This cap closes the dry side of a paint regulator and carries its adjuster. Heights are from the face that clamps the diaphragm.
- Diaphragm 93 mm, bending over the edge of a 63 mm opening; six 1/4-20 screws on an 80 mm circle reach 7.65 mm in.
- A 38 mm washer on the diaphragm, top at 2 mm, must be stopped 0.5 mm further on.
- Inside stands a 29 mm spring. Two 30 mm hexagons slide without turning: a nut between 36.5 and 51 mm, a plate with 6 mm corner radii between 50 and 55 mm.
- A left-hand M20×1.5 screw, 11.5 mm long, rests at 55 to 66.5 mm against an outer stop and moves 3 mm inward. A key 14.2 mm across corners reaches it from outside.
- Outward loads: 3.4 kN on that screw; 5.4 kN in all on the flange screws.
- The dry side must breathe. Spray booth; pipework carries the weight, so keep it light. Yearly need: 4,000.

A deep hexagonal guide with a blind end would be slow to mill, so the cap is die cast in aluminium A380, which also keeps it light. The threads and neck bores are cut afterwards.

The guide is 33 mm across flats at its mouth and narrows with 1.3° of draft to about 30.6 mm at 55 mm, which still clears the 30 mm plate by 0.3 mm a side. The outside tapers at 2°, leaving tower walls of 2.4 to 2.9 mm. Arc-shaped recesses between the screws thin the 8 mm flange, whose full thickness remains at the tapped holes.

A step at 2.5 mm, outside the hexagon, stops the diaphragm's washer. The opening's edge has a 1.5 mm radius.

In the neck, a 3.5 mm lip with a 15 mm mouth stops the screw and passes the key. A relief below the lip gives the thread its run-out. At full inward travel about 5.5 mm of thread still carries the 3.4 kN. A 2.5 mm vent in the dome lets the dry side breathe and weeps if the diaphragm fails.

The part in CadQuery (millimetres):

```python
"""Cap."""

import math

import cadquery as cq

UNC_14 = (6.35, 25.4 / 20)  # 1/4-20 UNC
FLUSH_THREAD = (20, 1.5)
FLEX_R = 1.5  # on the edges that the diaphragm bends over
FLANGE_D = 93
BOLT_CIRCLE = 80
BOLTS = 6
HEX_TURN = 45  # where the corners of tower and guide stand
BOWL_D = 63
CAP_FLANGE_T, DOME_D, DOME_H, CAP_H = 8, 69, 16, 70
TOWER_AF, TOWER_DRAFT, TOWER_CORNER, TOWER_BLEND = 39, 2, 5, 4
SHOULDER_H, SHOULDER_R, NECK_D, NECK_H, TIP_D, MOUTH_D, LIP_T = 53, 11, 28.5, 60.5, 22.5, 15, 3.5
GUIDE_AF, GUIDE_DRAFT, GUIDE_CORNER, CEILING_H, CEILING_D, STOP_H, STOP_D = 33, 1.3, 3, 57, 27, 2.5, 41
RECESS_R, RECESS_W, RECESS_DEPTH, RECESS_ARC, FLUSH_RELIEF_D, FLUSH_RELIEF_W = 39.5, 7, 5, 32, 20.2, 3
VENT_D, VENT_R, VENT_TURN = 2.5, 26, -45  # the dry room breathes here, and weeps if the diaphragm fails


def outline(points):
    """A closed outline through (r, z) or (r, z, corner radius)."""
    corners = [p[:2] for p in points]
    sketch = cq.Sketch().polygon(corners + corners[:1])
    for r, z, radius in [p for p in points if len(p) == 3]:
        sketch = sketch.reset().vertices(cq.selectors.NearestToPointSelector((r, z, 0))).fillet(radius)
    return sketch.reset()


def turned(points, angle=360):
    """The outline revolved about the Z axis."""
    return cq.Workplane("XZ").placeSketch(outline(points)).revolve(angle)


def hexagon(af, turn, corner):
    r = af / 2 / math.cos(math.pi / 6)
    angles = [math.radians(turn + 60 * i) for i in range(6)]
    corners = [(r * math.cos(a), r * math.sin(a)) for a in angles]
    return cq.Sketch().polygon(corners + corners[:1]).vertices().fillet(corner).reset()


def bore(d, z0, z1):
    """A plain hole or shaft."""
    return cq.Workplane("XY", origin=(0, 0, z0)).circle(d / 2).extrude(z1 - z0)


def cap_outside():
    """Flange, dome, hexagonal tower and neck."""
    r, shoulder, crown = FLANGE_D / 2, (TOWER_AF / 2 + 1, SHOULDER_H), (NECK_D / 2, NECK_H)
    envelope = (
        cq.Workplane("XZ")
        .polyline([crown, (TIP_D / 2, CAP_H), (0, CAP_H), (0, 0), (DOME_D / 2, 0), shoulder])
        .radiusArc(crown, -SHOULDER_R)
        .close()
        .revolve()
    )
    tower = (
        cq.Workplane("XY", origin=(0, 0, CAP_FLANGE_T / 2))
        .placeSketch(hexagon(TOWER_AF, HEX_TURN, TOWER_CORNER))
        .extrude(CAP_H, taper=TOWER_DRAFT)
        .intersect(envelope)
        .faces(">Z").edges().fillet(0.8)
    )
    return (
        turned([(0, 0), (r, 0), (r - 0.3, CAP_FLANGE_T, 1), (DOME_D / 2, CAP_FLANGE_T), (NECK_D / 2, DOME_H), (0, DOME_H)])
        .union(tower)
        .edges()
        .filter(lambda e: CAP_FLANGE_T + 1 < e.Center().z < DOME_H and e.geomType() != "LINE")
        .fillet(TOWER_BLEND)
    )


def recess():
    """One drafted recess with round ends, centred on the X axis."""
    foot = RECESS_W / 2
    top = foot - (RECESS_DEPTH + 1) * math.tan(math.radians(5))
    middle = turned([(RECESS_R - foot, -1), (RECESS_R + foot, -1),
                     (RECESS_R + top, RECESS_DEPTH, 1), (RECESS_R - top, RECESS_DEPTH, 1)], RECESS_ARC)
    end = turned([(0, -1), (foot, -1), (top, RECESS_DEPTH, 1), (0, RECESS_DEPTH)], 180)
    return (
        middle
        .union(end.rotate((0, 0, 0), (0, 0, 1), 180).translate((RECESS_R, 0, 0)))
        .union(end.translate((RECESS_R, 0, 0)).rotate((0, 0, 0), (0, 0, 1), RECESS_ARC))
        .rotate((0, 0, 0), (0, 0, 1), -RECESS_ARC / 2)
    )


def cap_inside():  # the hexagonal guide of nut and thrust washer, the dry room whose step stops the diaphragm, recesses between the screws
    ceiling = [(0, 0), (CEILING_D / 2 + 9, 0), (CEILING_D / 2 + 9, CEILING_H - 5), (CEILING_D / 2, CEILING_H), (0, CEILING_H)]
    inside = (
        cq.Workplane("XY", origin=(0, 0, STOP_H))
        .placeSketch(hexagon(GUIDE_AF, HEX_TURN, GUIDE_CORNER))
        .extrude(CEILING_H, taper=GUIDE_DRAFT)
        .intersect(turned(ceiling))
        .edges()
        .filter(lambda e: SHOULDER_H < e.Center().z < CEILING_H - 0.1 and e.geomType() != "LINE")
        .fillet(0.8)
    )
    lip = [(BOWL_D / 2 + FLEX_R + 0.1, -1), (BOWL_D / 2 + FLEX_R, 0), (BOWL_D / 2, 0, FLEX_R)]
    inside = inside.union(turned([(0, -1), *lip, (BOWL_D / 2 - 0.5, CAP_FLANGE_T - 2.5, 1.5),
                                  (STOP_D / 2 + 0.5, CAP_FLANGE_T + 1.5, 1.5), (STOP_D / 2, STOP_H, 1), (0, STOP_H)]))
    for i in range(BOLTS):
        inside = inside.union(recess().rotate((0, 0, 0), (0, 0, 1), (i + 0.5) * 360 / BOLTS))
    return inside


bolt_holes = cq.Workplane("XY").polarArray(BOLT_CIRCLE / 2, 0, 360, BOLTS).circle(UNC_14[0] / 2).extrude(CAP_FLANGE_T + 1)
vent = cq.Workplane("XY").polarArray(VENT_R, VENT_TURN, 360, 1).circle(VENT_D / 2).extrude(DOME_H)

result = (
    cap_outside()
    .cut(cap_inside())
    .cut(bore(MOUTH_D, STOP_H, CAP_H))
    .cut(bore(FLUSH_THREAD[0], STOP_H, CAP_H - LIP_T))
    .cut(bore(FLUSH_RELIEF_D, CAP_H - LIP_T - FLUSH_RELIEF_W, CAP_H - LIP_T))
    .cut(bolt_holes)
    .cut(vent)
)
```
